A motor steers a mower's rear wheel through a pair of spur gears. This is the gear on the kingpin.

Datum: the kingpin's axis, heights from its shoulder, on which the gear rests (mm).

- Kingpin: Ø16.95 with two flats 14 apart, from the shoulder up; a circlip at 12.0 keeps the gear on.
- Steel pinion: module 1.5, 36 teeth, 20°, centre distance 58.5, teeth from 1.5 to 9.5.
- Torque at the kingpin: 3 Nm, 6 Nm at peak; 90° each way.
- When the tail is lifted, kingpin and gear sink 4 and must land on a bearing's inner ring, Ø17 to 20, without touching its seal. The teeth must stay in mesh.
- The gear carries a ring magnet, 20 × 36 × 3, with its top face at 11.5, for a sensor above.
- No grease service; quiet.
- 30,000 a year.

The centre distance fixes the tooth count: 2 × 58.5 / 1.5 - 36 = 42. Acetal runs quietly on steel without service, and injection moulding gives teeth, hub and magnet seat in one shot.

The teeth are 8 mm wide. At 6 Nm they carry 6 / 0.0315 = 190 N, and with a form factor of 0.39 the root stress is 190 / (8 × 1.5 × 0.39) = 41 MPa, acceptable as a short peak if the roots are rounded. Acetal cracks from sharp corners, so they have a radius of 0.4 mm. It ends 0.3 mm above the root, and the working flanks begin at 0.8 mm. After sinking 4 mm, half the width still meshes, and then the wheel is off the ground.

Thick plastic would shrink unevenly, so a 2.5 mm web with six ribs joins rim and hub. The hub's shoulder and the ribs end at 8.5 mm and carry the magnet, which is pressed over a 20.1 mm seat.

Two flats in the bore take the torque. Below the web the hub narrows to a foot less than 20 mm across, so it lands on the inner ring alone.

The model, in FreeCAD:

```python
"""Steering gear. Teeth on a ribbed web; the bore has two flats. The ring magnet is pressed over the hub, down to the ribs, and the kingpin's circlip overlaps it. The kingpin's shoulder is at z = 183.5."""

import math
import FreeCAD as App
import Part
from FreeCAD import Vector


def polar(radius, angle, z=0):
    return Vector(radius * math.cos(math.radians(angle)), radius * math.sin(math.radians(angle)), z)


WALL = 2.5
RIB = 1.8
DRAFT = 1.0
RIB_DRAFT = 0.6
MODULE = 1.5
GEAR_TEETH = 42
GEAR_Z = 185
KINGPIN_D = 17
KINGPIN_FLAT = 7
GEAR_FOOT, GEAR_TOP, GEAR_PLAY = 183.5, 195.5, 0.2  # the gear lies between the kingpin's shoulder and its circlip
LIFT_RING = (20, 36, 3)
GEAR_W = 8
ROOT_RADIUS = 0.4  # acetal cracks from sharp tooth roots; it ends below the working flanks


def lean(height, draft=DRAFT):
    return abs(height) * math.tan(math.radians(draft))


def boss(d, z0, z1, draft=DRAFT):
    """A round boss or pocket that narrows from z0 to z1."""
    return Part.makeCone(d / 2, d / 2 - lean(z1 - z0, draft), abs(z1 - z0), Vector(0, 0, z0), Vector(0, 0, z1 - z0))


def rib(start, end, angle, z0, z1, thick=RIB):
    """A drafted rib along a radius, from start to end."""
    slim = lean(z1 - z0, RIB_DRAFT)
    wedge = Part.makeWedge(start, z0, -thick / 2, slim - thick / 2, start + slim,
                           end, z1, thick / 2, thick / 2 - slim, end - slim)
    # the wedge narrows along y: stand it up, then turn it to its angle
    turn = App.Rotation(Vector(0, 0, 1), angle) * App.Rotation(Vector(1, 0, 0), 90)
    wedge.Placement = App.Placement(Vector(0, 0, 0), turn)
    return wedge


def gear_outline(teeth, phase):
    """Involute teeth of 20 degrees, thinned by 0.1; the pinion's are too, which gives 0.2 of backlash."""
    pitch, base = MODULE * teeth / 2, MODULE * teeth / 2 * math.cos(math.radians(20))
    involute = lambda r: math.tan(math.acos(base / r)) - math.acos(base / r)
    half = lambda r: math.degrees((math.pi * MODULE / 2 - 0.1) / (2 * pitch) + involute(pitch) - involute(max(r, base)))
    radii, edges = (pitch - 1.25 * MODULE, pitch, pitch + MODULE), []
    for k in range(teeth):
        middle = phase + k * 360 / teeth
        rise = [polar(r, middle - half(r), GEAR_Z) for r in radii]
        fall = [polar(r, middle + half(r), GEAR_Z) for r in radii[::-1]]
        following = polar(radii[0], middle + 360 / teeth - half(radii[0]), GEAR_Z)
        edges += [Part.Arc(*rise).toShape(), Part.LineSegment(rise[-1], fall[0]).toShape(),
                  Part.Arc(*fall).toShape(), Part.LineSegment(fall[-1], following).toShape()]
    return Part.Face(Part.Wire(edges))


root, bore, foot, seat = MODULE * (GEAR_TEETH / 2 - 1.25), KINGPIN_D + 0.15, GEAR_FOOT, GEAR_Z + GEAR_W - 1

gear = gear_outline(GEAR_TEETH, -90).extrude(Vector(0, 0, GEAR_W))
tooth_roots = [e for e in gear.Edges
               if abs(e.BoundBox.ZLength - GEAR_W) < 0.01
               and math.hypot(e.CenterOfMass.x, e.CenterOfMass.y) < root + 0.1]
gear = gear.makeFillet(ROOT_RADIUS, tooth_roots)
gear = gear.cut(boss(2 * root - 4.6, GEAR_Z + GEAR_W + 1, GEAR_Z + WALL))

hub = boss(22.8, GEAR_Z + 1, seat, RIB_DRAFT)
hub.rotate(Vector(0, 0, 0), Vector(0, 0, 1), 30)  # the cone's seam lies inside a rib
gear = gear.multiFuse([
    hub,
    boss(LIFT_RING[0] + 0.09, seat, GEAR_TOP - GEAR_PLAY, RIB_DRAFT),
    boss(bore + 2.7, GEAR_Z + 1, foot),
    *[rib(bore / 2 + 2, root - 2, a, GEAR_Z + 1, seat) for a in range(30, 360, 60)],
]).removeSplitter()

kingpin = Part.makeCylinder(bore / 2, GEAR_TOP - foot + 2, Vector(0, 0, foot - 1))
flats = Part.makeBox(2 * (KINGPIN_FLAT + 0.06), 2 * bore, GEAR_TOP - foot + 4,
                     Vector(-KINGPIN_FLAT - 0.06, -bore, foot - 2))
gear = gear.cut(kingpin.common(flats)).removeSplitter()

result = gear
Part.show(result)
```
